This is the first of two filter stages in a pool robot: a basket that catches leaves and grit and is emptied by hand. Coordinates: x from the midplane, y forward, z up from the floor.

- Hangs inside a finer basket with 2 mm walls. That one's outside is 176 wide at z = 32 and 220 at z = 224. In side view it passes y/z = 12/32, 52/32, 68/224, -78/224 and -64/165, with a round bite about x = 0, y = -83, of radius 58 at z = 224 and widening downward with 0.7° of draft. Its rim's top is z = 226.5.
- Surrounding collar: inner face x = ±115.9, top z = 246. Windows at y = -11.5 to 3.5, z = 237.8 to 242.1. The basket must lock there and release by hand.
- Carrying handle: pins 3 thick at y = 15, z = 247, reaching in to x = ±104.5; arms from x = ±108.5 outward.
- At least 3 litres; stops grains of 0.2 mm at 16 m³/h.
- Lifted full of water: 40 N.
- 30,000 a year.

Capacity comes first, so the basket follows the finer one all round and leaves 2 mm for water between them. It holds 3.6 litres up to the collar's top.

Its 2 mm PP walls are mostly window: eight openings with about 550 cm² in all, so 16 m³/h passes at 0.08 m/s. The frame is moulded over cut panels of 150 µm polyester mesh, which lie flush inside and overlap each window by 3 mm. Debris then finds no ledge when the basket is tipped out.

The rim lies on the finer basket's rim. Two upright catches, 14 mm wide, snap into the collar's windows with about 1 mm of hold. They run on 10 mm above the collar as tabs, and pressing them inward frees the basket.

Two ears 3 mm thick carry the handle's pins. At 20 N each the pin bears on the ear with about 2 MPa.

The model, in FreeCAD:

```python
"""Coarse basket."""

import math
import FreeCAD as App
import Part
from FreeCAD import Vector

SIDES = (-1, 1)  # left, right
DRAFT = 0.7  # degrees, on hidden moulded walls
LEAST_DRAFT = 0.55  # in holes and seats
SLOPE = math.tan(math.radians(DRAFT))
FAR = 230  # beyond every outer face
PUMP_Y = -83
LATCH_PIN = (3, 8)
DECK_Z = 222
RIM_SEAT, BASKET_WALL, NEST, MESH_T, MESH_LAP = DECK_Z + 2.5, 2, 4, 0.3, 3
BASKET_SIDE = [(12, 32), (52, 32), (68, 224), (-78, 224), (-64, 165)]
BASKET_HALF, NOTCH_R = (88, 110), 58  # at the bottom and at the rim
WINDOWS = {"side": [(21, 13, 3), (42, 13, 3), (55, 178, 3), (-62, 178, 3), (-52, 137, 8)],
           "front": [(-77, 14, 3), (-4.5, 14, 3), (-4.5, 128, 3), (-90, 128, 3)],
           "slope": [(4.5, 14, 3), (77, 14, 3), (90, 140, 3), (72, 140), (70, 71, 90), (4.5, 50)],
           "shoulder": [(73, 10, 2), (92, 10, 2), (96, 46, 2), (73, 46, 2)]}
RIM_TOP = RIM_SEAT + 2 * BASKET_WALL
BAIL_Y = 15
BAIL_Z = 247
BAIL_X = 112.5
BAIL_ARM = 4
BAIL_EAR = 3
CATCH_X, CATCH_Y, CATCH_Z, CATCH_W, CATCH_BARB, CATCH_TOP = 115.3, -4, 242, 14, 1.6, 256


def shape(points, place):
    """A closed face on a plane."""
    flat = [Vector(p[0], p[1], 0) for p in points]
    stops = []
    for k, p in enumerate(points):
        here, how = flat[k], p[2] if len(p) > 2 else 0
        if how == "arc" or not how:
            stops.append((here, how))
            continue
        back, on = (flat[k - 1] - here).normalize(), (flat[(k + 1) % len(flat)] - here).normalize()
        half = math.acos(back.dot(on)) / 2
        stops += [(here + back * (how / math.tan(half)), 0),
                  (here + (back + on).normalize() * (how / math.sin(half) - how), "arc"),
                  (here + on * (how / math.tan(half)), 0)]
    edges = []
    for k, (here, how) in enumerate(stops):
        (ahead, next_how), behind = stops[(k + 1) % len(stops)], stops[k - 1][0]
        if how:
            edges.append(Part.Arc(behind, here, ahead).toShape())
        elif not next_how:
            edges.append(Part.LineSegment(here, ahead).toShape())
    face = Part.Face(Part.Wire(edges))
    face.Placement = place
    return face


def inset(points, by):
    """The outline moved inward, or outward if by is negative."""
    flat = [Vector(p[0], p[1], 0) for p in points]
    turn = math.copysign(1, sum(a.cross(b).z for a, b in zip(flat, flat[1:] + flat[:1])))
    moved = []
    for k, p in enumerate(points):
        come, go = (flat[k] - flat[k - 1]).normalize(), (flat[(k + 1) % len(flat)] - flat[k]).normalize()
        q = flat[k] + Vector(0, 0, turn).cross(come + go) * (by / (1 + come.dot(go)))
        rest = [max(how - by * math.copysign(1, turn * come.cross(go).z), 0.5) for how in p[2:] if how]
        moved.append((q.x, q.y, *rest))
    return moved


def both(half):
    """A symmetric outline from its right half."""
    return [*half, *((-p[0], *p[1:]) for p in reversed(half) if p[0])]


def oblong(wide, high, at=(0, 0)):
    return [(at[0] + a * wide / 2, at[1] + b * high / 2) for a, b in ((1, -1), (1, 1), (-1, 1), (-1, -1))]


def plane(at, x_dir, z_dir):
    return App.Placement(at, App.Rotation(x_dir, z_dir.cross(x_dir), z_dir, "ZXY"))


def level(z):
    return App.Placement(Vector(0, 0, z), App.Rotation())


def across(y):
    """The plane at y, drawn in x and z."""
    return plane(Vector(0, y, 0), Vector(1, 0, 0), Vector(0, -1, 0))


def lengthwise(x):
    """The plane at x, drawn in y and z."""
    return plane(Vector(x, 0, 0), Vector(0, 1, 0), Vector(1, 0, 0))


def drafted(points, start, end, angle=DRAFT):
    """A loft that narrows from start to end."""
    tip = inset(points, abs(end - start) * math.tan(math.radians(angle)))
    return Part.makeLoft([shape(points, level(start)).OuterWire, shape(tip, level(end)).OuterWire], True, True)


def rim_plan(by):
    """The fine basket's outline at its rim, or by outside it."""
    x, back, front, r = BASKET_HALF[1] + by, BASKET_SIDE[3][0] - by, BASKET_SIDE[2][0] + by, NOTCH_R - by
    notch = math.sqrt(r * r - (back - PUMP_Y) ** 2)
    return [(notch, back), *both([(x, back, 1 + by), (x, front, 1 + by)]), (-notch, back), (0, PUMP_Y + r, "arc")]


def basket_body(d, top):
    """What lies d inside the fine basket's outside, up to top."""
    (low, high), (z0, z1) = BASKET_HALF, (BASKET_SIDE[0][1], BASKET_SIDE[2][1])
    beyond = lambda a, b: (a[0] + (b[0] - a[0]) * (260 - a[1]) / (b[1] - a[1]), 260)
    side = [*BASKET_SIDE[:2], beyond(*BASKET_SIDE[1:3]), beyond(*BASKET_SIDE[:2:-1]), BASKET_SIDE[4]]
    front = both([(low + (high - low) * (z - z0) / (z1 - z0) - d * 1.007, z) for z in (0, top)])
    body = shape(inset(side, d), lengthwise(-FAR)).extrude(Vector(2 * FAR, 0, 0))
    body = body.common(shape(front, across(FAR)).extrude(Vector(0, -2 * FAR, 0)))
    r = NOTCH_R + d + (z1 - z0) * SLOPE
    return body.cut(Part.makeCone(r, r - (260 - z0) * SLOPE, 260 - z0, Vector(0, PUMP_Y, z0)))


def basket_walls(d):
    """The right-hand windows: name, the plane d inside that wall (z points out), the way that its slide draws."""
    (low, high), (a, b, c, e, knee) = BASKET_HALF, BASKET_SIDE
    lean = (high - low) / (c[1] - a[1])
    out = lambda p, q: Vector(0, q[1] - p[1], p[0] - q[0])
    walls = {"side": (Vector(low, 0, a[1]), Vector(0, 1, 0), Vector(1, 0, -lean), Vector(1, 0, 0)),
             "front": (Vector(0, *b), Vector(-1, 0, 0), out(b, c), Vector(0, 1, 0)),
             "slope": (Vector(0, *a), Vector(1, 0, 0), out(knee, a), Vector(0, -1, 0)),
             "shoulder": (Vector(0, *knee), Vector(1, 0, 0), out(e, knee), Vector(0, -1, 0))}
    places = {}
    for name, (at, x_dir, z_dir, way) in walls.items():
        z_dir.normalize()
        places[name] = (plane(at - z_dir * d, x_dir, z_dir), way)
    return places


def mirrored(shapes):
    """The right-hand shapes and their left-hand twins."""
    return shapes + [s.mirror(Vector(0, 0, 0), Vector(1, 0, 0)) for s in shapes]


def make_meshes(d):
    """Each panel lies flush with the inside of its wall."""
    meshes = []
    for wall, (place, way) in basket_walls(d + BASKET_WALL).items():
        normal = place.Rotation.multVec(Vector(0, 0, 1))
        meshes.append(shape(inset(WINDOWS[wall], -MESH_LAP), place).extrude(normal * MESH_T))
    return mirrored(meshes)


def basket_windows(d, reach=4):
    """Each window as a plug that runs out along its slide's way."""
    return mirrored([shape(WINDOWS[wall], place).extrude(way * reach)
                     for wall, (place, way) in basket_walls(d + BASKET_WALL).items()])


def make_basket(d):
    seat = RIM_SEAT + BASKET_WALL * d / NEST
    rim = shape(rim_plan(4), level(seat)).extrude(Vector(0, 0, BASKET_WALL))
    basket = basket_body(d, seat + 1).fuse(rim).removeSplitter()
    basket = basket.cut(basket_body(d + BASKET_WALL, 240))
    basket = basket.cut(basket_windows(d))
    return basket.cut(make_meshes(d))


def bail_hole(side, d):
    start = BAIL_X - LATCH_PIN[1] - 1
    return Part.makeCylinder(d / 2, FAR - start, Vector(side * start, BAIL_Y, BAIL_Z), Vector(side, 0, 0))


x, z, ear = CATCH_X, CATCH_Z, BAIL_X - BAIL_ARM - 0.4 - BAIL_EAR / 2
catch = [(x - 1.8, RIM_TOP - BASKET_WALL), (x, RIM_TOP - BASKET_WALL), (x, z - 5.5), (x + CATCH_BARB, z - 1.2),
         (x + CATCH_BARB, z), (x - 0.1, z), (x - 0.3, CATCH_TOP), (x - 1.5, CATCH_TOP)]
ear_side = [(BAIL_Y - 9, RIM_TOP), (BAIL_Y + 9, RIM_TOP), (BAIL_Y + 5, BAIL_Z + 5.5, 4), (BAIL_Y - 5, BAIL_Z + 5.5, 4)]
ear_bar = shape(ear_side, lengthwise(-FAR)).extrude(Vector(2 * FAR, 0, 0))
added = []
for s in SIDES:
    slab = drafted(oblong(BAIL_EAR + 0.3, 30, at=(s * ear, BAIL_Y)), RIM_TOP, BAIL_Z + 6, LEAST_DRAFT)
    added.append(ear_bar.common(slab).cut(bail_hole(s, LATCH_PIN[0] + 0.3)))
for s in SIDES:  # pressed inward above the collar, these catches let it go
    added.append(shape([(s * u, v) for u, v in catch], across(CATCH_Y + CATCH_W / 2)).extrude(Vector(0, -CATCH_W, 0)))

result = make_basket(NEST).fuse(added).removeSplitter()
Part.show(result)
```
